An underwater vehicle needs fixed weight low at its stern, and a place there to add trim plates when it changes between fresh and salt water.

Datum: the vehicle's centre line, and the floor.

- Spans the 364 mm between two side walls of HDPE. Each wall offers, centred 14 mm above the floor, two holes for M5 screws 24 mm apart fore and aft, and between them two 4.1 mm pin holes 8 mm apart.
- Brings at least 1 kg, weighed in water.
- Carries two stacks of up to five steel plates, 60 × 40 × 5 mm, centred 38 mm to each side. Each plate has two 7 mm holes, 30 mm apart across the vehicle.
- Thruster rings come down to 33 mm above the floor, 120 mm to each side.
- Stays in sea water for years.
- 40 a year.

The part is wanted for its weight, so the material settles it: 316 stainless, which is dense and, with a zinc anode, lasts in the sea. A flat bar of 40 × 12 mm, sawn to 364 mm, has 175 cm³ and weighs 1.4 kg, or 1.2 kg in water. Aluminium of the same size would bring 0.3 kg.

At 12 mm thick the bar lies between 8 and 20 mm above the floor, 13 mm under the thruster rings. Its 40 mm width matches the trim plates, so the stacks sit flush with its edges.

Each end has two M5 threads and, between them, two reamed seats for 4 mm pins. There is 3.5 mm of steel above and below each thread. Four M6 threads go right through the bar at 23 and 53 mm from the middle, so the screw's length can follow the height of the stack. The bar is sawn, drilled, tapped, reamed and passivated.

Without a zinc of its own the rail would miss its years in the sea: 316 pits where water stands still, as under the plates and in the threads, and the plastic walls cut the rail off from any other zinc. So one more M5 thread, 12 mm deep, at mid-height in the aft edge, 85 mm to port of the middle, takes a zinc disc of 25 × 12 mm that is renewed as it wastes. There the disc lies between 1.5 and 26.5 mm above the floor, clear of both the plates and the thruster ring, and a key reaches its screw from astern. On the top face the ring would leave no room for the key.

The model, in CadQuery:

```python
"""Ballast rail. The origin is the middle of the bar, on the centre line and 14 mm above the floor; x points aft, y up and z to port, so FORE points down here."""

import cadquery as cq

FORE = (0, -1, 0)
SIDES = (1, -1)
PITCH = {5: 0.8, 6: 1}
DOWEL_D = 4
DOWEL_IN = 8


def tapped(at, along, size, thread):
    """A tapped hole, drilled three pitches deeper than its thread."""
    return at, along, round(size - PITCH[size] + 0.01, 1), thread + 3 * PITCH[size], size, thread


def dowel_seat(at, along, depth=DOWEL_IN + 1):
    return at, along, DOWEL_D - 0.02, depth, 0, 0


HALF_WIDTH = 192
PLATE_T = 10
INNER = HALF_WIDTH - PLATE_T
RAIL_W = 40
RAIL_T = 12
RAIL_SCREW = 12
RAIL_DOWEL = 4
TRIM_SCREW = 15
TRIM_X = 38
ANODE_X = 85  # a zinc disc of 25 x 12 mm on the aft edge, clear of the trim plates and the thruster ring
RAIL_HOLES = [*[h for k in SIDES for j in SIDES for h in (tapped((j * RAIL_SCREW, 0, k * INNER), (0, 0, -k), 5, 12), dowel_seat((j * RAIL_DOWEL, 0, k * INNER), (0, 0, -k)))],
              *[tapped((0, RAIL_T / 2, k * TRIM_X + j * TRIM_SCREW), FORE, 6, RAIL_T + 2) for k in SIDES for j in SIDES],
              tapped((RAIL_W / 2, 0, ANODE_X), (-1, 0, 0), 5, 12)]


def drill(body, holes):
    """Cuts the holes in the body: drill point, thread at its major diameter."""
    for at, along, d, depth, tap, thread in holes:
        plane = cq.Plane(origin=at, normal=along)
        body = body.cut(cq.Workplane(plane).circle(d / 2).extrude(depth))
        point = cq.Solid.makeCone(d / 2, 0, 0.3 * d, pnt=plane.toWorldCoords((0, 0, depth)), dir=cq.Vector(*along))
        body = body.cut(cq.Workplane(obj=point))
        if tap:
            body = body.cut(cq.Workplane(plane).circle(tap / 2).extrude(thread))
    return body


piece = cq.Workplane("XY").box(RAIL_W, RAIL_T, 2 * INNER)

result = drill(piece, RAIL_HOLES)
```
